Two uprights on a cart carry one end of a heavy load and locate it. Heights count from the top of the foot plate.

- The foot plate is 12 mm steel with a 24.3 mm hole. Its underside lies flat on the cart, so nothing may stand out below. It can be welded.
- A plastic ring 16 mm high, 40 mm outside and 16 mm inside, lies on top as the load's seat, with its upper face at 114 mm. One M4 screw holds it, 14 mm off the axis.
- The load has a hole for a 16 mm pin above the ring. It comes down by crane and may be 5 mm off.
- Each upright carries 7.4 kN downward. In braking 1.1 kN act sideways on the pin, just above the ring.
- Factory floor, wear at the pin.
- 200 uprights a year.

Everything here is round, so the upright is turned from 40 mm S355 bar, which also matches the ring and needs no cut along its length. The shoulder for the ring lies at 98 mm.

The locating pin is turned in one with the post, 15.9 mm in diameter. It rises 6 mm above the ring and then tapers over 12 mm to a 5 mm end, which catches a load that hangs 5 mm aside. The side force acts about 19 mm above the shoulder: 21 N m, or 53 MPa, even if the ring gives no support. At the foot the 40 mm section sees about 26 MPa, vertical load included.

Below, a 24 mm spigot centres the post in its plate. It is only 7 mm long in a 12 mm plate. The 5 mm left over take the weld from below, so the underside stays flat. An M4 thread in the shoulder holds the ring.

The part in CadQuery (millimetres):

```python
"""Post. Its spigot ends short, which leaves room for the weld under the foot plate."""

import cadquery as cq

POST_D = 40
POST_H = 98
POST_SPIGOT = 24
COLLAR_H = 16
TIP_D = 16
TIP_H = 18
COLLAR_SCREW = (-14, 0)
FOOT_PLATE = (150, 54, 12)
PITCH = {3: 0.5, 4: 0.7, 5: 0.8, 6: 1, 8: 1.25, 10: 1.5, 12: 1.75, 16: 2}
CORE = {3: 2.5, 4: 3.3, 5: 4.2, 6: 5, 8: 6.8, 10: 8.5, 12: 10.2, 16: 14}


def half_section(*points):
    """A face in the XZ plane through (radius, z) points, to revolve."""
    return cq.Workplane("XZ").polyline(points).close()


def lathe(*points):
    return half_section(*points).revolve(360, (0, 0, 0), (0, 1, 0))


def tapped(d, thread):
    """A blind thread, drilled three pitches deeper."""
    core, depth = CORE[d] / 2, thread + 3 * PITCH[d]
    return lathe((0, 0), (d / 2, 0), (d / 2, -thread), (core, -thread), (core, -depth), (0, -depth - 0.6 * core))


spigot, r, tip, depth, height = POST_SPIGOT / 2, POST_D / 2, (TIP_D - 0.1) / 2, FOOT_PLATE[2] - 5, POST_H + COLLAR_H
post = lathe((0, -depth), (spigot - 1, -depth), (spigot, 1 - depth), (spigot, 0), (r, 0), (r, POST_H), (tip, POST_H), (tip, height + 6), (2.5, height + TIP_H), (0, height + TIP_H))
post = post.cut(tapped(4, 11).translate((*COLLAR_SCREW, POST_H)))

result = post
```
